On a welding tractor, a coil spring round a vertical column carries a boom that is raised and swung by hand. Each end of the spring needs a seat that keeps it centred. One part should serve both ends.

Requirements:
- Column: 47.95 mm diameter, ground. The upper seat slides and turns on it.
- Spring: 63 mm outside, 5 mm wire, up to 550 N.
- The lower seat stands on a flat ring face, 50 mm inside and 62 mm outside. The upper one lies under a flat face of 49 to 58 mm.
- A snap ring of 2.5 mm round wire, 50.5 mm outside, sits in the column inside the spring. At the bottom of the lift, the upper seat's floor comes down on it and must stop there.
- Flux dust; the part is in plain view.
- 600 a year.

The shape is a shallow cup, used upright below and upside down above. It is round all over, so it is turned from steel tube, which wastes little on the large hole. Chrome keeps it bright and lets dust wipe off.

The hole is 48.3 mm, 0.35 mm over the column, so the upper cup slides freely but stays centred. The inside is 64 mm, which leaves the spring 0.5 mm a side. The wall is 2 mm thick and stands 6 mm above the floor, so it covers the first 5 mm coil.

The floor is 3 mm thick and lies against a flat face that reaches at least to the middle of the coil's wire, so 550 N mainly compresses it. The hole's inner edge has a 0.5 mm chamfer, which settles on the round wire of the snap ring at the end of the lift.

The model, in CadQuery:

```python
"""Spring cup."""

import cadquery as cq

COLUMN_D = 48
CUP_D, CUP_BORE, CUP_H, CUP_FLOOR = 68, 64, 9, 3
EDGE = 0.5

result = (
    cq.Workplane("XY")
    .circle(CUP_D / 2)
    .extrude(CUP_H)
    .faces(">Z")
    .workplane()
    .cboreHole(COLUMN_D + 0.3, CUP_BORE, CUP_H - CUP_FLOOR)
    # both ends of the column hole
    .edges(cq.selectors.RadiusNthSelector(0))
    .chamfer(EDGE)
    # both edges of the rim
    .faces(">Z")
    .edges()
    .chamfer(EDGE)
    # outer edge of the base
    .faces("<Z")
    .edges(cq.selectors.RadiusNthSelector(-1))
    .chamfer(EDGE)
)
```
